The floor of a 200 g ducted camera quadcopter carries four motors, two board stacks and the body's side plates; 3,000 are needed a year, at low cost, and radio aerials work close by. From the body's centre, with x to the right as seen from in front and y rearward, the motor axes lie at ±46, ±34.5 mm, each with four M2 screws on a 9 mm circle, their square turned 9 degrees (anticlockwise from above at front left and rear right, clockwise at the others); the stacks have M2 holes 20 x 20 mm about y = -17 and 15.5, the side plates M2 screws at x ±11.8, y ±36.5 and ±41.5, and 60 mm guards surround the motors. A camera case 19 mm wide reaches 10 mm below and 4.5 mm behind its pivot, which lies at y = -47.5, 9 mm above the floor's top face; each motor lifts 1.4 N, and a tilted landing from 1 m can put 50 N or more on one.

Everything bolts to one plane, so a flat sheet does the job without tooling. I rout it from 3 mm glass-epoxy laminate, FR4, which is strong, insulating and transparent to radio.

The body is 28.6 mm wide, which leaves 1.7 mm to the guards on either side. Each arm is 6.6 mm wide and ends in a round pad of 8.2 mm radius, which leaves 2.6 mm outside the screw holes. Radii of 3 mm at the arm roots and 8 mm at the pads avoid sharp corners.

Full thrust bends an arm to 1.4 x 29 / 9.9 = 4 MPa. At about 340 MPa it breaks near 340 x 9.9 / 29 = 116 N, so the 50 N fall is met, with 66 N to spare. Phenolic laminate costs less and would save about 5 g of the plate's 20 g, but at about 100 MPa its arm breaks near 34 N, 16 N short of that fall.

A notch 1.8 mm deep in the front edge clears the level camera by about 0.2 mm at its rounded corners. An 11 x 14 mm window lets air reach the rear stack. Each motor axis also has a 4.5 mm hole.

CAD program (FreeCAD, mm):

```python
"""Bottom plate."""

import FreeCAD as App
import Part
from FreeCAD import Vector

M2_CLEAR = 2.2
WASHER_T = 0.3
MOTOR_X, MOTOR_Y, ARM_SWEEP = 46, 34.5, 9
CORNERS = [(-1, -1), (1, -1), (1, 1), (-1, 1)]
BOTTOM_T = 3  # FR4 glass-epoxy sheet; phenolic arms would break in a fall
BODY_HALF, BODY_END, END_R = 14.3, 44.3, 2.5
ARM_W, ARM_L, ARM_ROOT_R, PAD_R, PAD_BLEND_R = 6.6, 35, 3, 8.2, 8
STACK_Y, STACK_PITCH = 17, 20  # 20 x 20 M2 board standard
FLIGHT_Y = 15.5  # the flight stack stands so far forward that a USB plug passes the rear guard's post
FLOOR_WINDOW = (11, 14, 3)  # width, length, corner radius
CAMERA_NOTCH = 1.8
FRAME_SCREW_Y = (36.5, 41.5)
CAMERA_W = 19  # micro FPV camera standard
SIDE_T = 4
SIDE_IN = CAMERA_W / 2 + WASHER_T
SIDE_X = SIDE_IN + SIDE_T / 2
MOTOR_PCD, SHAFT_RELIEF_D = 9, 4.5  # 4 x M2 on a 9 mm circle, the 11xx motor standard

Z_AXIS = Vector(0, 0, 1)


def arm_place(sx, sy):
    """A motor's axis, with x along its arm toward the body."""
    return App.Placement(Vector(sx * MOTOR_X, sy * MOTOR_Y, 0), App.Rotation(Z_AXIS, 90 + sx * (90 + sy * ARM_SWEEP)))


def stack_points(y):
    return [(sx * STACK_PITCH / 2, y + sy * STACK_PITCH / 2) for sx, sy in CORNERS]


def upright_edges(shape):
    return [e for e in shape.Edges if abs(e.CenterOfMass.z - BOTTOM_T / 2) < 0.01]


def rounded_plate(width, length, radius):
    box = Part.makeBox(width, length, BOTTOM_T, Vector(-width / 2, -length / 2, 0))
    return box.makeFillet(radius, upright_edges(box))


FRAME_POINTS = [(sx * SIDE_X, sy * y) for sx, sy in CORNERS for y in FRAME_SCREW_Y]
MOTOR_SCREW_POINTS = [App.Rotation(Z_AXIS, 45 + 90 * k).multVec(Vector(MOTOR_PCD / 2, 0, 0)) for k in range(4)]


def bottom_blank():
    arms = []
    for c in CORNERS:
        matrix = arm_place(*c).toMatrix()
        arms.append(Part.makeBox(ARM_L, ARM_W, BOTTOM_T, Vector(0, -ARM_W / 2, 0)).transformed(matrix))
        arms.append(Part.makeCylinder(PAD_R, BOTTOM_T).transformed(matrix))
    blank = rounded_plate(2 * BODY_HALF, 2 * BODY_END, END_R).multiFuse(arms).removeSplitter()

    roots = [e for e in upright_edges(blank)
             if abs(abs(e.CenterOfMass.x) - BODY_HALF) < 0.01 and abs(e.CenterOfMass.y) < MOTOR_Y]
    blank = blank.makeFillet(ARM_ROOT_R, roots)
    necks = [e for e in upright_edges(blank)
             if MOTOR_X - PAD_R - 0.1 < abs(e.CenterOfMass.x) < MOTOR_X - PAD_R / 2]
    blank = blank.makeFillet(PAD_BLEND_R, necks)

    notch = [(-SIDE_IN - 2, -2), (SIDE_IN + 2, -2), (SIDE_IN - 0.2, CAMERA_NOTCH), (0.2 - SIDE_IN, CAMERA_NOTCH)]
    points = [Vector(x, y - BODY_END, 0) for x, y in notch]
    blank = blank.cut(Part.Face(Part.makePolygon(points + points[:1])).extrude(Vector(0, 0, BOTTOM_T)))
    notch_corners = [e for e in upright_edges(blank)
                     if abs(e.CenterOfMass.y + BODY_END - CAMERA_NOTCH) < 0.01 and abs(e.CenterOfMass.x) < SIDE_IN]
    return blank.makeFillet(1.5, notch_corners)


cutters = [rounded_plate(*FLOOR_WINDOW).translated(Vector(0, FLIGHT_Y, 0))]
for x, y in FRAME_POINTS + stack_points(FLIGHT_Y) + stack_points(-STACK_Y):
    cutters.append(Part.makeCylinder(M2_CLEAR / 2, BOTTOM_T, Vector(x, y, 0)))
for c in CORNERS:
    place = arm_place(*c)
    cutters.append(Part.makeCylinder(SHAFT_RELIEF_D / 2, BOTTOM_T, place.Base))
    for point in MOTOR_SCREW_POINTS:
        cutters.append(Part.makeCylinder(M2_CLEAR / 2, BOTTOM_T, place.multVec(point)))

result = bottom_blank().cut(cutters)
Part.show(result)
```
